The floor of a toy quadcopter joins four arms at 45° and carries everything else. From the centre, with z = 0 under the arms and the nose toward -y, an upper shell meets it at z = 4 (arms 13.4 mm wide); that shell's 3.2 mm screw bosses reach down to z = 2.4 at 36 and 65 mm out. Pod tongues enter from 84 mm, screwed at 90 mm. Canopy screws lie at (±18, -49) and (±18.4, 27). A board sits on four 3 mm-bore grommets, 28 mm apart round (0, -2.5); a 4.4 mm button passes at (0, -16). Below hangs a 43 x 25 x 8.5 mm cell centred at y = 11.1, its plug behind, over a door at z = -9.3 with an M2 insert at (0, 45.8). Two 4 mm tabs on the door pass under the bay's front wall at x = ±7, and two 3.4 mm hooks catch in its rear wall at x = ±10.8, z = -4.3. Leg heads, 13 x 7 mm, start 42.5 mm out, with screws at 45 and 52. One foot, 86 mm out, may take 4.4 N upward. Four leads follow each arm. Yearly need: 100,000.

Everything hangs on this piece and it has to fly, so it is PP with 0.75 mm walls along the arms. It is injection moulded and parted at the seam, so bay, sockets and posts all draw along z.

Each shell and canopy screw sits in a cup whose rim rises to z = 3.6. The boss above stands 1.2 mm deep in it with 0.12 mm of play, so the shells can't slide on each other. Two ribs in each arm have ears that centre the upper shell and slits that grip the leads.

The bay is 26 mm wide. Its front wall and a cross wall 0.3 mm behind the cell stop its end faces; a gap in the cross wall lets the leads through to the plug.

A landing pulls the inner leg screw with 4.4 x 30.5 / 10.5 = 13 N. Pockets 3 mm deep hold the leg heads, and the screws bite about 3.7 mm into bosses. Shouldered posts carry the grommets.

The part in CadQuery (millimetres):

```python
"""Lower shell."""

import math
import cadquery as cq

DECK = 70  # underside of the arms above the floor
WALL, SKIN = 0.75, 0.7  # thin, tough PP: the two shells that form the arms, and all that only covers
SEAM = 4  # joint between the lower and the upper mouldings
ARM_ANGLES = (-45, -135, 135, 45)  # front left, front right, rear right, rear left
ARM_HALF = 6.7
SOLE_HALF = 6.4
FLARE = 50.5  # where the arms begin to flare into each other
TRAY_END = 95.8
PILOT = 1.1
CLEAR = 1.6
BOSS = 3.2
CUP_BORE, CUP_D, CUP_SEAT, CUP_TOP = 3, 4.8, 1.5, 2.4  # recess for a screw head
FLANGE_D = 4.6
CUP_RIM, SPIGOT_PLAY = 3.6, 0.12  # a boss stands in the rim of its cup, so that the shells cannot slide on each other
SHELL_SCREWS, POD_SCREW = (36, 65), 90  # along the arm
ARM_RIBS, LEAD_LANE = (55.5, 75), 3.4  # slits in the ribs grip the leads
NOSE_SCREW, KNOB_AT = (18, -49), (18.4, 27)
CANOPY_SCREWS = [(x * side, y) for x, y in (NOSE_SCREW, KNOB_AT) for side in (1, -1)]
CANOPY_PLAN = [(13, -66), (14.2, -63.4), (24.6, -59.2), (29.4, -52), (29.8, -36), (29.2, -18), (26.6, -11), (25.6, 10), (24.2, 28), (21, 41), (19, 46), (16.2, 49.4), (12.6, 51.4)]
BELLY, BAY_RIM, BAY_WALL = -10.1, -9.3, SKIN
TRAY_LAND, TRAY_RAKE = 0.8, 6  # the tray under nose and tail
BAY_HALF, BAY_FROM, BAY_TO, BAY_DRAFT = 13.2, -11, 41, 0.6
BAY_WINDOWS, BAY_WINDOW_HALF = [(-9, 10), (12.5, 31)], 11
CHIN_ROWS = [(-63, 4, -2), (-60, 8, -3.4), (-50, 10, -5.4), (-31, 11.6, BELLY), (BAY_FROM - BAY_WALL, 11.6, BELLY)]  # y, half width, underside
DOOR_T = BAY_RIM - BELLY
DOOR_SCREW = 45.8
DOOR_TABS = (-7, 7)
TAB_W = 4
HOOKS = (-10.8, 10.8)
HOOK_W = 3.4
CATCH_Z = -4.3
BATTERY = (25, 43, 8.5)
BATTERY_Y = 11.1
PACK_LEADS_X = -4
SOCKET, PLUG, PLUG_IN = (8, 6.6, 4.6), (10, 5.4, 3.4), 4  # two pins at 2.0 mm pitch
SOCKET_AT = (2.2, BAY_TO - 3.65, BAY_RIM + 2.5)
PLUG_BACK, SOCKET_BACK = SOCKET_AT[0] - SOCKET[0] / 2 + PLUG_IN - PLUG[0], SOCKET_AT[0] + SOCKET[0] / 2
CAPTIVE_LONG = 7
CAPTIVE_THREAD = 3
CAPTIVE_HEAD = (3.8, 1.3)
KEEPER_HIGH = CAPTIVE_HEAD[1] + CAPTIVE_LONG - CAPTIVE_THREAD
INSERT_D, INSERT_LONG, INSERT_BOSS = 3, 3, 5.4
BOARD_T = 0.8
BOARD_Y = -2.5
BOARD_PITCH = 28
GROMMET_BORE = 3
GROMMET_SET = 0.7
BOARD_Z = SEAM + GROMMET_SET
POST_TOP_Z = BOARD_Z + BOARD_T + GROMMET_SET
BOARD_HOLES = [(i * BOARD_PITCH / 2, j * BOARD_PITCH / 2) for i in (1, -1) for j in (1, -1)]
SWITCH_Y = -16
BUTTON_D = 4.4
LEG_ROWS = [(0, 42.5, 55.5, 7), (-3, 42.5, 56.3, 7), (-12, 45.5, 61.3, 7), (-22, 52.5, 65.6, 6.8), (-35, 61.5, 71.8, 6.6), (-50, 70.5, 79.6, 6.4), (-60, 76, 90, 6.6), (-66, 79, 92, 6.8), (-DECK, 80.5, 91.5, 6.8)]  # z, inner x, outer x, width
LEG_SCREWS = (45, 52)  # one at each end of the head, so that neither a landing nor a snag levers it out of its socket


def tan(degrees):
    return math.tan(math.radians(degrees))


def polar(radius, degrees):
    return radius * math.cos(math.radians(degrees)), radius * math.sin(math.radians(degrees))


def turned(point, degrees):
    (x, y), (c, s) = point, polar(1, degrees)
    return x * c - y * s, x * s + y * c


def on_arms(*along):
    return [polar(s, a) for s in along for a in ARM_ANGLES]


def both_sides(points):
    return [*points, *[(-x, y) for x, y in reversed(points) if x]]


def pegs(spots, d, tip, root, draft=0.6):
    """Round bosses or holes along z, d across at the tip and wider toward the root."""
    wide = d + 2 * abs(tip - root) * tan(draft)
    low, high = (d, wide) if tip < root else (wide, d)
    if draft:
        peg = cq.Solid.makeCone(low / 2, high / 2, abs(tip - root))
    else:
        peg = cq.Solid.makeCylinder(d / 2, abs(tip - root))
    return cq.Workplane("XY", origin=(0, 0, min(tip, root))).pushPoints(spots).eachpoint(lambda at: peg.moved(at), True)


def holes(spots, d, z0, z1):
    return pegs(spots, d, z0, z1, draft=0)


def pilots(spots, mouth, end, d=PILOT):
    """Cored holes for tapping screws, d across at half their depth."""
    return pegs(spots, d - abs(mouth - end) * tan(0.6), end, mouth)


def block(x0, x1, y0, y1, tip, root, draft=0.0):
    """A rib, wall or pocket along z, of the given size at the tip and wider toward the root."""
    grow = abs(tip - root) * tan(draft)
    long, wide = abs(x1 - x0), abs(y1 - y0)
    return (
        cq.Workplane("XY", origin=((x0 + x1) / 2, (y0 + y1) / 2, tip))
        .rect(long, wide)
        .workplane(offset=root - tip)
        .rect(long + 2 * grow, wide + 2 * grow)
        .loft(ruled=True)
    )


def around(shape, angles):
    return shape.newObject([shape.rotate((0, 0, 0), (0, 0, 1), a).val() for a in angles])


def cross_plan(half, z, reach):
    """The four arms and the flares between them, at one height."""
    middle = FLARE - (FLARE - half) * math.sqrt(0.5)
    plan = cq.Workplane("XY", origin=(0, 0, z)).moveTo(*turned((FLARE, -half), ARM_ANGLES[-1]))
    for a in reversed(ARM_ANGLES):
        side = [turned(p, a) for p in ((reach, -half), (reach, half), (FLARE, half), (middle, middle), (half, FLARE))]
        plan = plan.lineTo(*side[0]).lineTo(*side[1]).lineTo(*side[2]).threePointArc(side[3], side[4])
    return plan.close().val()


def cross_tray(inset=0.0, reach=TRAY_END, top=SEAM):
    """The lower half of the arms."""
    plans = [cross_plan(half - inset, z, reach) for half, z in ((SOLE_HALF, inset), (ARM_HALF, top))]
    return cq.Workplane(obj=cq.Solid.makeLoft(plans, True))


def screw_cups(body, spots, top=CUP_RIM):
    """Cups on a floor at z = 0 that sink the heads of screws; above CUP_TOP their rims take the bosses."""
    return (
        body.union(pegs(spots, CUP_D, top, WALL / 2, draft=1))
        .cut(pegs(spots, BOSS + SPIGOT_PLAY, CUP_TOP, CUP_RIM + 1, draft=2))
        .cut(holes(spots, CUP_BORE, -1, CUP_SEAT))
        .cut(holes(spots, CLEAR, 0, CUP_TOP + 1))
    )


def body_plan(inset, z):
    """The outline that canopy and lower shell share, set in by inset."""
    corners = [cq.Vector(x, y, 0) for x, y in both_sides(CANOPY_PLAN)]
    inward = [cq.Vector(0, 0, 1).cross((b - a).normalized()) for a, b in zip(corners, corners[1:] + corners[:1])]
    points = [p + (m + n) * (inset / (1 + m.dot(n))) + cq.Vector(0, 0, z) for p, m, n in zip(corners, inward[-1:] + inward[:-1], inward)]
    return cq.Wire.makePolygon(points, close=True)


def body_tray(inset=0.0):
    """The shallow tray under nose and tail."""
    levels = [(TRAY_RAKE + inset * 0.25, inset), (inset, SEAM - TRAY_LAND + inset * 0.6), (inset, SEAM + inset)]
    return cq.Workplane(obj=cq.Solid.makeLoft([body_plan(*level) for level in levels], True))


def chin(inset=0.0):
    """The keel from the nose to the battery bay."""
    top = 2.6 + 3 * inset
    sections = []
    for k, (y, half, z) in enumerate(CHIN_ROWS):
        half, z = half - inset, z + (inset if y < SWITCH_Y else min(inset, DOOR_T - 0.1))  # thinner where the door's tabs lie on it
        at = y + (inset if k == 0 else 0)
        outline = both_sides([(half - 1.2 + inset * 0.6, z), (half, z + 1.2 - inset * 0.6), (half + (top - z) * tan(2), top)])
        sections.append(cq.Wire.makePolygon([cq.Vector(px, at, pz) for px, pz in outline], close=True))
    keel = cq.Workplane(obj=cq.Solid.makeLoft(sections, True))
    if inset:
        keel = keel.cut(block(-BAY_HALF, BAY_HALF, BAY_FROM - inset - 0.1, 0, top, BELLY, 0.6))
    return keel


def leg_socket(grow=0.0):
    """The pocket for a leg's head; with grow, the box round it."""
    (_, inner, outer, width), (rim, _, rim_outer, _) = LEG_ROWS[:2]
    if grow:
        return block(inner - grow, rim_outer + grow, -width / 2 - grow, width / 2 + grow, rim, WALL / 2, 0.6)
    return (
        cq.Workplane("XY")
        .moveTo((inner + outer) / 2, 0)
        .rect(outer - inner + 2 * 0.1, width + 2 * 0.1)
        .workplane(offset=rim)
        .moveTo((inner + rim_outer) / 2, 0)
        .rect(rim_outer - inner + 2 * 0.14, width + 2 * 0.14)
        .loft(ruled=True)
    )


def bay(grow=0.0):
    """The battery's pocket; with grow, the box round it."""
    if grow:
        return block(-BAY_HALF - grow, BAY_HALF + grow, BAY_FROM - grow, BAY_TO + grow, BAY_RIM, WALL / 2, BAY_DRAFT)
    return block(-BAY_HALF + 0.1, BAY_HALF - 0.1, BAY_FROM + 0.1, BAY_TO - 0.1, 0, BAY_RIM, 0.6)


def door_notches():
    return [block(x - TAB_W / 2 - 0.2, x + TAB_W / 2 + 0.2, BAY_FROM - BAY_WALL - 0.5, BAY_FROM + 1, BAY_RIM + DOOR_T + 0.2, BELLY - 0.1) for x in DOOR_TABS]


def catch_slots():
    """The door's hooks catch on the bars that these leave in the bay's rear wall."""
    return [block(x - HOOK_W / 2 - 0.2, x + HOOK_W / 2 + 0.2, BAY_TO - 0.5, BAY_TO + BAY_WALL + 0.3, CATCH_Z, WALL + 0.1, 0.6) for x in HOOKS]


def arm_rib(along):
    """A rib across the lower half of an arm: its ears centre the upper half, and its slits grip four leads."""
    inside = ARM_HALF - WALL
    ear = [(inside, WALL / 2), (inside + 0.2, SEAM - 0.1), (inside - 0.1, SEAM - 0.1), (inside - 0.15, SEAM + 1), (inside - 0.5, SEAM + 1.5), (inside - 1.1, SEAM + 1.5)]
    slit = [(LEAD_LANE + way * half, z) for way in (1, -1) for half, z in ((1, 3.6), (0.78, 3.1), (0.76, 2.2), (0.6, 1.15))[::way]]
    return cq.Workplane("YZ", origin=(along, 0, 0)).polyline(both_sides(ear + slit)).close().extrude(WALL)


posts = [(x, y + BOARD_Y) for x, y in BOARD_HOLES]
x, y, z = SOCKET_AT
rear, seat, rib_tip = BATTERY_Y + BATTERY[1] / 2 + 0.3, BELLY + KEEPER_HIGH, BAY_RIM + 0.5

part = cross_tray().union(body_tray()).union(chin())
part = part.union(pegs([(0, DOOR_SCREW)], INSERT_BOSS, seat, SEAM - TRAY_LAND))
part = part.cut(cross_tray(WALL, TRAY_END + 1, SEAM + 1)).cut(body_tray(WALL)).cut(chin(WALL))

# sockets for the legs
part = part.union(around(leg_socket(WALL + 0.2), ARM_ANGLES))
part = part.cut(around(leg_socket(), ARM_ANGLES))

# battery bay: its front wall and a cross wall stop the whole end faces of the cell
part = part.union(bay(BAY_WALL)).cut(bay())
for span in ((-BAY_HALF - 0.3, PACK_LEADS_X - 1.7), (PACK_LEADS_X + 1.7, BAY_HALF + 0.3)):
    part = part.union(block(*span, rear, rear + WALL, rib_tip, 0.3, 0.6))
windows = [block(-BAY_WINDOW_HALF, BAY_WINDOW_HALF, *span, -0.1, WALL + 0.1) for span in BAY_WINDOWS]
for opening in [*windows, *door_notches(), *catch_slots()]:
    part = part.cut(opening)
part = part.cut(holes([(0, DOOR_SCREW)], INSERT_D, seat - 1, seat + INSERT_LONG + 1))
part = part.cut(holes([(0, SWITCH_Y)], BUTTON_D + 0.5, BELLY - 1, BELLY + 2))

# cradle for the mated plug, with windows through which the slack of both leads lies in the tail
for span in ((0.2 - BAY_HALF, PACK_LEADS_X + 2), (SOCKET_BACK + WALL + 0.4, BAY_HALF - 0.2)):
    part = part.cut(block(*span, rear + WALL + 0.12, BAY_TO - 0.12, -0.1, WALL + 0.1))
for end in (PLUG_BACK - 0.2 - WALL, SOCKET_BACK + 0.2):
    for span in ((rear + 0.3, y - 1.9), (y + 1.9, BAY_TO + 0.3)):
        part = part.union(block(end, end + WALL, *span, rib_tip, WALL / 2, 0.6))
part = part.union(block(x - WALL / 2, x + WALL / 2, rear + 0.3, BAY_TO + 0.3, z + SOCKET[2] / 2 + 0.25, 0.3, 0.6))

# screw cups, ribs and the board's posts
part = screw_cups(part, on_arms(*SHELL_SCREWS) + CANOPY_SCREWS)
part = screw_cups(part, on_arms(POD_SCREW), CUP_TOP)
part = part.union(pegs(on_arms(*LEG_SCREWS), BOSS, SEAM + 1.3, WALL / 2))
part = part.cut(pilots(on_arms(*LEG_SCREWS), 0, SEAM + 0.4))
part = part.union(pegs(posts, FLANGE_D, SEAM, WALL / 2))
part = part.union(pegs(posts, GROMMET_BORE, POST_TOP_Z, SEAM, draft=0))
part = part.cut(pilots(posts, POST_TOP_Z, WALL - 0.05))
for along in ARM_RIBS:
    part = part.union(around(arm_rib(along), ARM_ANGLES))

result = part
```
